- Back half of a small sight tube on a metal bowl under air pressure. It must make the level of water or oil easy to see from the front, and connect the tube to the bowl.
- Datum: the bowl's flat pad, at the upper port; depths count forward from the pad.
- Ports: two, 40 mm apart, each in a gland Ø5.9 and 2.7 mm deep with a 0.7 mm lead-in. Each takes an O-ring of 3.5 mm bore and 1.5 mm cord.
- The pad supports the part, except over a 4.5 mm wide slot between the glands.
- Clear polysulfone front half: its rim lies 1.8 mm before the pad and is welded on. Its channel is 5 mm wide and 2.2 deep, from 1.6 mm above the datum to 42.5 below.
- Room between screw bosses: 3.3 mm above to 44.2 below, 10 wide.
- Frame in front, screwed to the bowl: it holds the tube to the pad. Its window is 4.8 mm wide, from 0.75 mm above the datum to 37.75 below.
- 16 bar, proof 24; 0 to 45 °C; coolant and solvent splashes.
- Two per unit, 40,000 a year.

Water in a clear tube is hard to see, so small pyramids must show it. The polyamide meant for both halves has a refractive index of 1.52: in air its surface reflects ((1.52 − 1) / (1.52 + 1))² = 4.3 % of the light. Pyramids on this back, behind the liquid, would throw light from the front sideways, and it would come back only off a second slope: 0.043² = 0.2 % in air, and less in water. The front half's own face glares with 4.3 %, so the level would not be easy to see. This back is therefore plain and black, and the front half's designer is asked for the pyramids, on its inner face and with slopes at 45°. The front half in the brief has none, and until it gets them the main need is missed. Inside the plastic, light is wholly reflected beyond 41° against air, but only beyond 61° against water, so there they shine above the level and go dark below it; how clearly, and from how far to the side, is to be tested.

The pyramids asked for are 1.6 mm wide and 0.8 high, in three rows of 24, which fill the window. They stay 2.2 − 0.6 − 0.8 = 0.8 mm clear of this part's tongue. A single row 3.4 wide would be 1.7 high, and only 1.6 is free.

The part is injection moulded in the polyamide PA PACM12, dyed black. Solvents can crack polysulfone under pressure, and the brief names solvent splashes; this polyamide resists most solvents. The halves weld well only if both are of the same plastic, so the front half's designer is asked to change from polysulfone to clear PA PACM12. Until that is agreed, neither half is to be made: a polysulfone front would weld badly and still miss the need for solvents. Both are welded dry, as damp polyamide foams in the weld. The coolants and solvents used near the unit are to be tried on it at 24 bar, after a soak in water, which swells it a little. A tongue 0.6 mm high fits the channel with 0.05 mm all round and places the halves for welding. A pointed ridge 0.5 mm high runs all round the weld face and melts in ultrasonic welding; a flat face would melt unevenly, and the tube could leak. Until it melts, only 0.1 mm of the tongue is in the channel, so the welding fixture must guide both halves by their outlines.

Two Ø3.55 spigots carry the O-rings and squeeze them by 22 %. Their ends taper at 18°, so the rings slide on uncut. A Ø5.7 shoulder fills the gland's lead-in and keeps the ring in its bore. Ø1.4 holes let the liquid through.

Over the pad's slot the back is 2.4 mm thick: 1.6 × 4.5² / (2 × 2.4²) = 3 MPa.

The model, in FreeCAD:

```python
"""Reflector. The plain back of the sight tube, in black PA PACM12. The pyramids that show the level belong to the front half.

The origin is on the weld face, 1.8 mm before the pad, at the middle of the frame's window, 18.5 mm below the upper port.
x points up and z forward. WINDOW_Z, SIGHT_PORTS, GLASS_TOP and GLASS_END are heights from the unit's air ports, 65 mm above the upper port.
"""

import math

import FreeCAD as App
import Part
from FreeCAD import Vector

DRAFT = 0.7
LEAD_IN = 0.7
NOSE_L, NOSE_ANGLE = 0.7, 18  # lead-in of a spigot that takes an O-ring, ISO 3601-2
PAD_W = 9.8
WINDOW_Z = -83.5
RIDGE_H = 0.5  # melts in ultrasonic welding
SIGHT_PORTS = (-65, -105)
GLAND_D = 5.9
GLASS_TOP, GLASS_END, GLASS_WALL, BACK_T, CHANNEL_W = -61.9, -109, 1.5, 1.8, 5


def rounded(before, corner, after, radius):
    """The arc that rounds a corner between its two neighbours."""
    u = (before - corner).normalize()
    v = (after - corner).normalize()
    half = u.getAngle(v) / 2
    middle = (u + v).normalize()
    reach = radius / math.tan(half)
    return Part.Arc(corner + u * reach, corner + middle * (radius / math.sin(half) - radius), corner + v * reach)


def pin(d, z0, z1, x=0):
    """An upright round pin between z0 and z1."""
    return Part.makeCylinder(d / 2, abs(z1 - z0), Vector(x, 0, min(z0, z1)))


def prism(outline, start, end, draft=0):
    """A rectangle (x0, x1, half width) from z = start to z = end, smaller toward the end by its draft."""
    x0, x1, w = outline
    height = abs(end - start)
    inset = height * math.tan(math.radians(draft))
    body = Part.makeWedge(x0, 0, -w, -w + inset, x0 + inset, x1, height, w, w - inset, x1 - inset)
    body.rotate(Vector(0, 0, 0), Vector(1, 0, 0), math.copysign(90, end - start))
    body.translate(Vector(0, 0, start))
    return body


def nosed_spigot(r, root, end):
    """A spigot down from root to end, with the rounded lead-in that opens its O-ring."""
    p0, p1 = Vector(0, 0, root), Vector(r, 0, root)
    p2 = Vector(r, 0, end + NOSE_L)
    p3 = Vector(r - NOSE_L * math.tan(math.radians(NOSE_ANGLE)), 0, end)
    p4 = Vector(0, 0, end)
    shoulder = rounded(p1, p2, p3, 0.5)
    rim = rounded(p2, p3, p4, 0.1)
    profile = Part.Wire([
        Part.makeLine(p0, p1),
        Part.makeLine(p1, shoulder.StartPoint),
        shoulder.toShape(),
        Part.makeLine(shoulder.EndPoint, rim.StartPoint),
        rim.toShape(),
        Part.makeLine(rim.EndPoint, p4),
        Part.makeLine(p4, p0),
    ])
    return Part.Face(profile).revolve(Vector(0, 0, 0), Vector(0, 0, 1), 360)


def gland_depth(cord):
    return LEAD_IN + 1.35 * cord


def sight_outline(half_width, inset=0):
    """Along x about the middle of the window."""
    return GLASS_END - WINDOW_Z + inset, GLASS_TOP - WINDOW_Z - inset, half_width


def weld_ridge():
    """A pointed ridge all round the weld face, in the middle of the front half's rim."""
    w, inset = (PAD_W / 2 - 0.1 + CHANNEL_W / 2) / 2, GLASS_WALL / 2
    foot, crest = 0.32, 0.03  # half widths
    outside = prism(sight_outline(w + foot, inset - foot), 0, RIDGE_H, 30)
    inside = prism(sight_outline(w - crest, inset + crest), RIDGE_H, 0, 30)
    return outside.cut(inside)


tongue, spigot, tip = 0.6, 3.55 / 2, 0.2 - gland_depth(1.5)
back = prism(sight_outline(PAD_W / 2 - 0.1), 0, -BACK_T, DRAFT)
parts = [prism(sight_outline(CHANNEL_W / 2 - 0.05, GLASS_WALL + 0.05), 0, tongue, 1)]  # locates the glass for welding
parts.append(weld_ridge())

bores = []
for z in SIGHT_PORTS:  # spigots for the O-rings
    x = z - WINDOW_Z
    parts.append(pin(GLAND_D - 0.2, -BACK_T, -BACK_T - LEAD_IN, x))
    parts.append(nosed_spigot(spigot, -BACK_T, -BACK_T + tip).translated(Vector(x, 0, 0)))
    bores.append(pin(1.4, tongue + 1, -BACK_T - gland_depth(1.5), x))

reflector = back.multiFuse(parts).removeSplitter()
for bore in bores:
    reflector = reflector.cut(bore)

result = reflector
Part.show(result)
```
